Where a spraying drone's motor leads enter the controller's housing, rain must be kept out: the leads leave the motor in a rubber boot of 7 x 17 mm with 3 mm corners, which crosses a 3 mm gap and ends at the upper face of the housing's roof, where the leads alone go on through a slot of 8 x 18 mm; the motor's base has a like slot. This part seals the boot within that gap when the motor is screwed down, without blocking more of the cooling air there than it must; the motor's rim is 6.5 mm from the middle of the boot, and 60,000 are needed a year.

The gap closes when the motor is screwed down, so a flat ring of rubber, thicker than the gap, seals with no fastener of its own. It is 3.5 mm thick in a 3 mm gap, a squeeze of 14%.

The hole is 6.7 x 16.7 mm, which is 0.3 mm smaller each way than the boot. The ring therefore hugs the boot and stays on it while the motor is lowered. Outside it measures 12 x 23 mm with 5 mm corners. That covers the 8 x 18 mm slots by 2 mm along the sides and 2.5 mm at the ends, ends about level with the motor's rim at its outer corners and leaves the rest of the gap to the air.

Since both faces are flat, it can be cut from EPDM sheet with a steel-rule die. A mould would cost more and add nothing to this shape. EPDM stands rain and sun well.

The part in OpenSCAD (millimetres):

```openscad
// Lead seal. Hugs the boot of the motor's leads. It is drawn free: the motor squeezes it by 14%

$fn = 96;

LEAD_BOOT = [7, 17];
BOOT_GRIP = 0.3;
LEAD_SEAL = [12, 23, 3.5];

eps = 0.01;

module oblong(size, r) {
    offset(r = r)
        square([size[0] - 2 * r, size[1] - 2 * r], center = true);
}

// A rounded block.
module block(size, r, h) {
    linear_extrude(height = h)
        oblong(size, r);
}

difference() {
    block([LEAD_SEAL[0], LEAD_SEAL[1]], 5, LEAD_SEAL[2]);
    translate([0, 0, -eps])
        block([for (side = LEAD_BOOT) side - BOOT_GRIP], 3 - BOOT_GRIP / 2, LEAD_SEAL[2] + 2 * eps);
}
```
